This hollow shaft carries the motor's rotor in a robot joint and drives the wave generator of a 100:1 gear, at up to 3,000 rpm and 1.3 N m. A 12 mm cable tube runs through it, steadied by a bush of 14 mm outside diameter and 4 mm length near the rear end.

Measured rearward from the generator's back face, it meets a lip seal for a 17 mm shaft (1.3 to 4.3 mm), a 17 × 26 × 5 bearing (5.9 to 10.9), a rotor of 40 mm bore (11 to 21), a brake wheel of 20.2 mm bore with its lining (22 to 24.5) and a second such bearing (28 to 33). A code disc with an M17 × 0.5 hub follows, up to 36.4 mm. A second code disc sits on the cable tube: its face stands at 37.4 mm, and its hub, 13.2 mm across, reaches forward into the shaft as far as 34.4 mm. The generator's 16 mm bore is 9.2 mm long, but a seal on the cable tube fills its front 3 mm and leaves 6.2 mm for the shaft. A disc spring, 0.7 mm high when fitted, presses the wheel forward with 110 N so that it can slip. We need 2,000 a year.

Seal lip, bearings and rotor all need running true to each other, so the shaft is one piece of 42CrMo4, turned, hardened and ground on its journals.

The bore is 13 mm, 0.5 mm clear of the cable tube all round, and opens to 14 mm at the rear for the bush. That leaves a 1.5 mm wall under the generator, where 1.3 N m gives only about 3 MPa in shear.

The front journal is 17.01 mm for a press fit. The rear one is 16.98 mm, so that its bearing slides on by hand and the code disc's hub can draw it against its shoulder. Both bearings stop on 19.5 mm shoulders.

The front journal begins 0.5 mm above the generator's seat, and a square edge there can cut the seal lip as it slides on. The edge therefore has a 0.1 mm radius. A radius of 0.2 mm would leave the generator next to no shoulder, since its bore has a 0.3 mm chamfer. The seal goes on over a tapered sleeve, 17.1 mm across, slipped over the generator's seat.

A 39.94 mm rim centres the rotor, with room for adhesive, and a 42 mm flange stops it. The flange's back face carries the brake lining. Behind it a 20 mm hub guides the brake wheel, and a groove 1.3 mm wide takes the circlip that holds the spring.

CAD program (CadQuery, mm):

```python
"""Motor shaft L. Z runs forward, toward the generator, whose back face lies at Z = -31; the brief measures rearward from there."""

import cadquery as cq

PRESS = 0.02
BOND = 0.06
EDGE, GAP = 0.3, 0.5
ROLLER_W, CLAMP_T = 10, 3.8
GEAR_W, CUP = 7.5, 10
STACK, COIL = 10, 5
ROTOR_BORE = 40
CAP_T, SHAFT, TUBE = 4.5, 17, 12
SPRING_FITTED = 0.7
POST_H = 8
CIRCLIP_PLAY = 0.1
SEAL_HUB, TAIL_FIT = 2.2, 0.02  # the wave generator's hub; play of the rear journal
WASHER_H = 1.4
BEARING_W = 5
SEAL_W = 3
BUSH_L = 4
STAR_T = 2
STAR_HUB = 20
STAR_HUB_L = 6
LINING_T = 0.5
STAR_CIRCLIP_D = 19
STAR_CIRCLIP_T = 1.2
SENSOR_GAP = 2.6
CODE_T = 1
CODE_PLAY = 1
CODE_HUB = 4

collar = SHAFT + 2.5
z_boss = -ROLLER_W - CLAMP_T - 0.2
z_gear = z_boss - CUP
z_cap = z_gear - GEAR_W
z_nose = z_gear + SEAL_HUB - SEAL_W
z_front_bearing = z_cap - SEAL_W - 1 - WASHER_H
z_stack = z_cap - CAP_T - 1 - COIL
z_brake = z_stack - STACK - 1
z_star = z_brake - LINING_T - STAR_T
z_collar = z_brake - STAR_HUB_L
z_rear_bearing = z_collar
z_back = z_rear_bearing - BEARING_W
z_board = z_back - POST_H
z_ring = z_board + SENSOR_GAP
z_shaft_end, z_bush = z_ring + CODE_T + CODE_PLAY, z_ring + CODE_HUB + CODE_PLAY
star_circlip_z = z_star - SPRING_FITTED - STAR_CIRCLIP_T


def steps(z, *rows):
    """Corners (radius, z) of a stepped face that runs down from z; a row is (diameter, z at its end)."""
    corners = []
    for d, end in rows:
        corners += [(d / 2, z), (d / 2, end)]
        z = end
    return corners


def broken(corners, size=EDGE):
    """The same line with its square outside corners chamfered; the metal lies to its right."""
    out = corners[:1]
    for a, b, c in zip(corners, corners[1:], corners[2:]):
        corner = cq.Vector(*b)
        u, v = corner - cq.Vector(*a), cq.Vector(*c) - corner
        if u.normalized().cross(v.normalized()).z < -0.8 and min(u.Length, v.Length) > 2.2 * size:
            out += [(corner - u.normalized() * size).toTuple()[:2], (corner + v.normalized() * size).toTuple()[:2]]
        else:
            out.append(b)
    return out + corners[-1:]


def motor_shaft_section():
    """Seat of the wave generator, front journal, rotor flange with its shoulder, hub of the brake wheel (STAR in the names), rear journal, threaded tail."""
    journal, tail = SHAFT + PRESS / 2, SHAFT - TAIL_FIT
    outside = steps(
        z_nose,
        (SHAFT - 1 + PRESS, z_cap + GAP),
        (journal, z_front_bearing - BEARING_W),
        (collar, z_brake + 5.4),
        (ROTOR_BORE - BOND, z_brake + 1),
        (ROTOR_BORE + 2, z_brake),
        (STAR_HUB, z_rear_bearing + 0.4),
        (collar, z_collar),
        (tail, z_shaft_end),
    )
    inside = steps(z_nose, (TUBE + 1, z_bush + BUSH_L), (TUBE + 2, z_shaft_end))
    return broken([inside[0], *outside, *inside[::-1], outside[0]])[1:-1]


shaft = cq.Workplane("XZ").polyline(motor_shaft_section()).close().revolve(360, (0, 0), (0, 1))

circlip_groove = (
    cq.Workplane("XY", origin=(0, 0, star_circlip_z))
    .circle(STAR_CIRCLIP_D)
    .circle(STAR_CIRCLIP_D / 2)
    .extrude(STAR_CIRCLIP_T + CIRCLIP_PLAY)
)
shaft = shaft.cut(circlip_groove)

# The seal lip slides over the front journal's edge, which is too low for the usual chamfer.
shaft = (
    shaft.edges("%CIRCLE")
    .filter(lambda e: abs(e.Center().z - z_cap - GAP) < 0.01)
    .sort(lambda e: e.radius())[-1]
    .fillet(0.1)
)

result = shaft
```
